- Closes the gap between a machine's iron base and the upright sheet rim of the coolant tray round it, one piece on each side. The two sides mirror each other.
- Positions from the machine's middle and the base's front face, in mm:
  - base: side at 230 back to 780, then a step out to 315
  - rim, at its top edge: face at 238 back to 772, then a step out to 323, ending at 1257
- The gap is thus 8 mm along the sides and at the step. Spacers fix it.
- The tray and its rim fall 15 mm per metre toward the rear. The base stands level.
- Corners: the base has a 15 mm hollow radius at the step. The rim's bends have radii of 6 and 3 mm.
- Height: the rim's top edge is the upper limit. The spacers begin 17.5 mm below it.
- The base's sides are painted castings, not machined.
- Coolant, way oil and fine chips splash on it. Nothing moves.
- 200 a year.

The gap steps outward partway along, and straight strips would need joints at the corners, where coolant could get through. I cut the whole run in one piece from NBR sheet, which stands up to oil and coolant. A water jet needs no mould, and leaves the 10 mm thick edges clean for the glue, where a laser would char them.

The section is 10 × 10 mm. Along the sides and at the step it is squeezed from 10 to 8 mm. This takes up the unevenness of the cast surface. At 10 mm high, it lies flush with the rim's top and stays 7.5 mm clear of the spacers.

The corners follow the neighbours: 6 and 3 mm against the rim's bends, and 16 mm in the base's hollow, where 15 mm of radius meets it.

Top and bottom are alike, so the same piece turned over fits the other side, and the shop keeps one part instead of two. It is glued to the rim.

CAD program (FreeCAD, mm):

```python
"""Tray seal.

Drawn on the tray before it is tilted to its fall: x from the machine's middle, y from 290 mm before
the base's front face, z from the seal's mid-height. The tilt moves the rim's step 1 mm back, from 771
to 772 behind that face.
"""

import FreeCAD as App
import Part
from FreeCAD import Vector

TOOL_Y, THROAT = 670, 400
PLINTH_Y = (290, 1620)
BED_X = 230
COLUMN_Y = (TOOL_Y + THROAT, 1560)
COLUMN_FOOT_X = 315
TRAY_SHEET = 3
BACK = 1550
COAMING_GAP = 8
WELL_FRONT = 70
TRAY_SEAL_W = 10
COAMING_X = BED_X + COAMING_GAP
COAMING_STEP = COLUMN_Y[0] - COAMING_GAP - 1


def blend(piece, r, x, y):
    """Rounds the edges whose middles lie at x and y."""
    edges = [e for e in piece.Edges if abs(e.CenterOfMass.x - x) < 0.01 and abs(e.CenterOfMass.y - y) < 0.01]
    return piece.makeFillet(r, edges)


COAMING_PATH = [(0, WELL_FRONT), (COAMING_X, WELL_FRONT), (COAMING_X, COAMING_STEP), (COLUMN_FOOT_X + COAMING_GAP, COAMING_STEP)]

w, (bed, step), (foot, _), ends = TRAY_SEAL_W, *COAMING_PATH[2:], (PLINTH_Y[0], BACK - TRAY_SHEET)
points = [(bed, ends[0]), (bed, step), (foot, step), (foot, ends[1]), (foot - w, ends[1]), (foot - w, step + w), (bed - w, step + w), (bed - w, ends[0])]
outline = Part.makePolygon([Vector(x, y, -w / 2) for x, y in points + points[:1]])
seal = Part.Face(outline).extrude(Vector(0, 0, w))
for r, x, y in ((2 * TRAY_SHEET, bed, step), (2 * TRAY_SHEET + w, bed - w, step + w), (TRAY_SHEET, foot, step)):
    seal = blend(seal, r, x, y)

result = seal
Part.show(result)
```
